Each end of a linear axis's slide needs a closing piece, 3000 a year in all. x = 0 is the slide's end face, outside toward +x; z counts from the axis's base.

- The end face has two lands, y ±47.5 to ±60, z 107.3 to 126.5. Their outer sides lean in above z 121.5, to y ±59 at the top, and slope in below z 110, to y ±57.3 at the bottom.
- Each outer side has a pocket at z 118.5: 5.2 high, 3.1 deep and 23.6 long, with a round end. Round x −21 it deepens to 4.1, over a circle of 5.2.
- A steel band passes below, its top at z 106.7 or less. It must not be touched.
- At the end of the stroke the axis's cover stands 5.5 from the end face.
- A coloured bar with round ends, 107 × 8 × 2, sits flush in the front at z 119, on three 3 mm studs at y 0 and ±40, which are heat-staked behind the piece.
- It goes on and comes off by hand, with a pull of 20 to 50 N.

The pockets ask for a snap fit that opens again, so I mould the cap in acetal, which flexes often without cracking. It is 5 thick and keeps 0.5 from the cover.

Two tongues, 21.8 long, 5 high and 3 thick, reach into the pockets. Each has a barb of 0.8 that drops into the deeper circle. To pass, a tongue bends out by 0.7: the strain is 3 × 3 × 0.7 / (2 × 19.6²) = 0.8%, and the force about 9 N. The barb's holding face slopes at 50 degrees, so with some friction a pull of about 30 N frees both.

A skirt 2 thick closes the gap down to z 107.3, still 0.6 above the band. The front's edge lies higher, and its vertical corners are bevelled.

The bar's seat is 107.5 × 8.3 and 2 deep, with holes of 3.25 right through for the studs. The mould opens along x; a forked slide frees the two barbs.

The model, in build123d:

```python
"""Slide cap. Origin on the cap's back, at the height of the axis's base; the front faces +x."""

import math
from build123d import *

SLIDE_TOP = 126.5
HALF_W = 60
CAP_T = 5
LAND_Y = 47.5
LAND_TOP_Y = 59
LAND_BOTTOM = 107.3
SIDE_LOW, SIDE_HIGH = 110, 121.5
TONGUE_Z, TONGUE_L, TONGUE_H, POCKET_L = 118.5, 21.8, 5, 23.6  # a screwdriver fits between the tongue's tip and the end of its pocket
TONGUE_T = 3
POCKET_W = TONGUE_H + 0.2
CATCH_X = POCKET_W / 2 - POCKET_L  # middle of the barb's hollow, from the cap's back
BARB, BARB_H, BARB_PLAY, BARB_ANGLE = 0.8, 3, 0.05, 50  # the barbs slope both ways, so a pull of 20 to 50 N takes the cap off
BARB_X = CATCH_X + math.sqrt((POCKET_W / 2) ** 2 - (BARB_H / 2) ** 2) - BARB_PLAY
BARB_TIP_X = BARB_X - BARB / math.tan(math.radians(BARB_ANGLE))
INSERT_L, INSERT_H, INSERT_T, INSERT_Z = 107, 8, 2, 119
STUD_YS = (-40, 0, 40)
STUD_HOLE = 3.25
CAP_TOP, CAP_CORNER, CAP_SKIRT, CAP_NOTCH = 126.3, 3.5, 2, 1.2
ON_BASE = (Align.CENTER, Align.CENTER, Align.MIN)


def both_sides(half):
    """A closed outline from its right half."""
    return half + [(-p[0], *p[1:]) for p in reversed(half)]


def outline(corners, radius=0):
    """A face through corners (u, v) or (u, v, radius)."""
    if sum(a[0] * b[1] - b[0] * a[1] for a, b in zip(corners, corners[1:] + corners[:1])) < 0:
        corners = corners[::-1]
    with BuildSketch(mode=Mode.PRIVATE) as sketch:
        with BuildLine():
            Polyline(*[c[:2] for c in corners], close=True)
        make_face()
        for c in corners:
            if r := c[2] if len(c) > 2 else radius:
                fillet(sketch.vertices().sort_by_distance((c[0], c[1], 0))[0], r)
    return sketch.sketch


def toward(point, way):
    """A place whose z points along way."""
    return Plane(origin=point, z_dir=way).location


side = [(HALF_W, SIDE_LOW), (HALF_W, SIDE_HIGH), (LAND_TOP_Y, CAP_TOP)]
front, skirt = [(LAND_Y, SIDE_LOW + CAP_NOTCH), (LAND_Y + CAP_NOTCH, SIDE_LOW), *side], [(HALF_W - CAP_CORNER, LAND_BOTTOM), (HALF_W - CAP_CORNER, INSERT_Z)]
inner, taper = HALF_W - TONGUE_T, 0.25
with BuildPart() as cap:
    for half, t in ((front, CAP_T), (skirt, CAP_SKIRT)):
        extrude(Plane.YZ * outline(both_sides(half)), t, dir=(1, 0, 0), taper=1)
    plan = both_sides([(HALF_W + 1, -1), (HALF_W + 1, CAP_T - CAP_CORNER - 1), (HALF_W - CAP_CORNER, CAP_T, 3)])
    extrude(outline([(p[1], p[0], *p[2:]) for p in plan]), SLIDE_TOP, dir=(0, 0, 1), mode=Mode.INTERSECT)
    # Seat of the insert
    with BuildSketch(Plane.YZ.offset(CAP_T)):
        with Locations((0, INSERT_Z)):
            SlotOverall(INSERT_L + 0.5, INSERT_H + 0.3)
    extrude(amount=-INSERT_T, taper=1, mode=Mode.SUBTRACT)
    with Locations(*[toward((0, y, INSERT_Z), (1, 0, 0)) for y in STUD_YS]):
        Cylinder(STUD_HOLE / 2, CAP_T, align=ON_BASE, mode=Mode.SUBTRACT)
    # Tongues, each with a barb
    with BuildPart() as tongue:
        with BuildSketch(Plane.XZ.offset(-HALF_W)):
            add(outline([(-x, TONGUE_Z + z, r) for z, x, r in both_sides([(TONGUE_H / 2, 0, 0), (TONGUE_H / 2 - taper, TONGUE_L, 0.8)])]))
        extrude(amount=TONGUE_T)
        extrude(outline([(0, inner), (0, HALF_W), (-TONGUE_L, HALF_W - taper), (-TONGUE_L, inner + taper)]), SLIDE_TOP, dir=(0, 0, 1), mode=Mode.INTERSECT)
        with BuildSketch(Plane.XY.offset(TONGUE_Z)):
            add(outline([(BARB_TIP_X, inner - BARB), (BARB_X, inner), (BARB_X, inner + 1), (0.1 - TONGUE_L, inner + 1), (0.1 - TONGUE_L, inner + taper), (BARB_TIP_X - 0.4, inner - BARB)]))
        extrude(amount=BARB_H / 2, both=True)
    add(mirror(tongue.part, Plane.XZ, mode=Mode.PRIVATE))

result = cap.part
```
